Two hull halves of 1.5 mm sheet meet at the middle of a robot's front and rear walls, and this piece joins them there, and to the floor and deck as well. Take the wall's inner face and the floor's top as datums. M4 screws come through the wall 6.5 mm either side of the seam, at heights of 19 and 55 mm. One M4 screw comes up through the floor and one down through the deck, both on the seam's line and 7 mm in from the wall; the deck's underside is 76.5 mm above the floor. The hull's top flanges leave a gap 30 mm wide at the seam. All screws are driven from outside, with no hand behind. The deck may press or pull here with about 50 N. Yearly need: 400.

Six screws from three directions need threads in one piece, so I fold a C from 4 mm DC01 steel: a back against the wall and an 18 mm tab at each end, 76.5 mm over all. At 4 mm the steel holds more than five turns of M4, so it is tapped directly and needs no nuts. The 50 N load is slight; the thread sets the thickness.

The strip is 26 mm wide, which fits the 30 mm gap and leaves 6.5 mm from each wall screw to the edge. Over the top 8 mm it narrows to 18 mm.

With a 3 mm inside radius the bend's outer face ends 7 mm from the wall, exactly on the line of the floor and deck screws. Holes there would be pulled out of shape by folding if they were finished in the flat, so the threads are cut afterwards, in a jig. Zinc plating follows.

The part in CadQuery (millimetres):

```python
"""Seam strip. Joins the shells, the floor and the deck. y = 0 lies on the wall, z = 0 on the floor."""

import cadquery as cq

SIDES = (1, -1)  # the two sides of the seam
M4 = 4
HULL_L = 293
HULL_H = 80
HULL_Z = 19
WALL = 1.5
SEAM_SCREW_X, LOW_SCREW_Z, HIGH_SCREW_Z = 6.5, 41.5, 77.5
WALL_Y = HULL_L / 2
HULL_TOP = HULL_Z + HULL_H
INSIDE_Y = WALL_Y - WALL
FLOOR_T = 2
FLOOR_Z = HULL_Z + WALL
FLOOR_TOP = FLOOR_Z + FLOOR_T
END_SCREW_Y = 138
PLATE_T, PLATE_R, PLATE_CORNER = 4, 3, 2
STRIP_W = 26
TAB_L = 18
STRIP_H = HULL_TOP - FLOOR_TOP
STRIP_TAB_W, STRIP_SHOULDER = 18, 8  # the upper tab stands in the middle of the seam's notch

STRIP_TAPS = [(side * SEAM_SCREW_X, z - FLOOR_TOP) for side in SIDES for z in (LOW_SCREW_Z, HIGH_SCREW_Z)]

inside = (
    cq.Workplane("XY", origin=(0, PLATE_T, PLATE_T))
    .box(STRIP_W, TAB_L - PLATE_T, STRIP_H - 2 * PLATE_T, centered=(True, False, False))
    .edges("|X and <Y")
    .fillet(PLATE_R)
)
shoulders = (
    cq.Workplane("XY", origin=(0, 0, STRIP_H - STRIP_SHOULDER))
    .pushPoints([(side * (STRIP_W + STRIP_TAB_W) / 2, 0) for side in SIDES])
    .box(STRIP_W, TAB_L, STRIP_SHOULDER, centered=(True, False, False))
)
taps = cq.Workplane("XZ").pushPoints(STRIP_TAPS).circle(M4 / 2).extrude(-PLATE_T)
end_holes = cq.Workplane("XY").center(0, INSIDE_Y - END_SCREW_Y).circle(M4 / 2).extrude(STRIP_H)

strip = (
    cq.Workplane("XY")
    .box(STRIP_W, TAB_L, STRIP_H, centered=(True, False, False))
    .edges("|X and <Y")
    .fillet(PLATE_R + PLATE_T)
    .cut(inside)
    .cut(shoulders)
    .edges("|Z and >Y")
    .fillet(PLATE_CORNER)
    .cut(taps)
    .cut(end_holes)
)

result = strip
```
